Under the nose of a laser head two axes cross, one for yaw and one for pitch. This part turns on the stage's base and carries the head's pivots. Datum: the base's top face and the yaw axis.

- Base: a 34 mm slide washer, 0.5 mm thick, lies on it. A screw stands on the axis with a 6 mm shoulder, 8 mm tall, and a head 10 mm across and 4.5 mm high. A 12 mm wave washer under the head works in a 0.7 mm gap.
- Yoke: it straddles this part with cheeks 34 mm apart and a web 14 mm up.
- Pivots: two screws, 8.5 mm up, with 5 mm shoulders seated 16 mm either side of the yaw axis and M4 threads 5 mm long. A 10 mm washer lies on one seat.
- Motion: about 1° each way on both axes, without play.
- Load: a cable pulls sideways with 5 N, 51 mm up.
- 200 a year.

The head must not rock, so the foot should be as wide as the yoke allows. I chose a 35 mm disc, just larger than the slide washer. Even if it alone resisted the cable, its edge would carry only 5 x 51 / 16.5 = 15 N. Two flats, 33 mm apart, let the disc fit between the cheeks.

It is turned from 6061, with bore and foot cut in one chucking so that they are square, then milled for the flats and pivots and anodised.

The heights follow the centre screw. Its 8 mm shoulder, less 0.5 mm of slide washer and 0.7 mm for the wave washer, leaves a floor of 6.8 mm. The 12.5 mm counterbore above takes the head flush with the 12 mm height, 1.5 mm below the web.

The pivot threads lie 8 mm above the foot, in line across the yaw axis. Each starts in a shallow 10.2 mm seat. They are tapped 6.1 mm deep, and their drilled holes stop 1.5 mm short of the counterbore.

The model, in build123d:

```python
"""Swivel. Its foot is at z = 0, 0.5 mm above the base's top face; PIVOT_Z and SWIVEL_Z count from the base's underside."""

from build123d import *

PITCH = {2.5: 0.45, 3: 0.5, 4: 0.7, 5: 0.8, 8: 1.25, 9.525: 1.5875, 10: 1.5}
TAP_DEPTH = 7
BASE_T = 10
PIVOT_Z = 18.5
PIVOT_TAP = 6.1
SWIVEL_D = 35
SWIVEL_H = 12
THRUST_T = 0.5
SWIVEL_FLAT, SWIVEL_BORE, SWIVEL_CBORE, SWIVEL_FLOOR = 16.5, 6, 12.5, 6.8
SWIVEL_Z = BASE_T + THRUST_T
PIVOT_Y = 16
PIVOT_WASHER_T = 1
PIVOT_WASHER_SEAT = 10.2


def holes(places, way, d, depth):
    """Flat-bottomed holes that start at the places and go that way."""
    with Locations(*[Plane(p, z_dir=way) for p in places]):
        Cylinder(d / 2, depth, align=STANDING, mode=Mode.SUBTRACT)


def tapped(places, way, d, depth=TAP_DEPTH):
    """Blind threads, drilled three pitches deeper."""
    holes(places, way, d, depth)
    holes(places, way, d - PITCH[d], depth + 3 * PITCH[d])


STANDING = (Align.CENTER, Align.CENTER, Align.MIN)
UP = (0, 0, 1)
NEAR = (0, -1, 0)
FAR = (0, 1, 0)

with BuildPart() as part:
    Cylinder(SWIVEL_D / 2, SWIVEL_H, align=STANDING)
    Box(SWIVEL_D + 2, 2 * SWIVEL_FLAT, SWIVEL_H, align=STANDING, mode=Mode.INTERSECT)
    Hole(SWIVEL_BORE / 2)
    holes([(0, 0, SWIVEL_FLOOR)], UP, SWIVEL_CBORE, SWIVEL_H)
    for y, inward, outward in ((-PIVOT_Y, FAR, NEAR), (PIVOT_Y, NEAR, FAR)):
        holes([(0, y, PIVOT_Z - SWIVEL_Z)], outward, PIVOT_WASHER_SEAT, PIVOT_WASHER_T)
        tapped([(0, y, PIVOT_Z - SWIVEL_Z)], inward, 4, PIVOT_TAP)

result = part.part
```
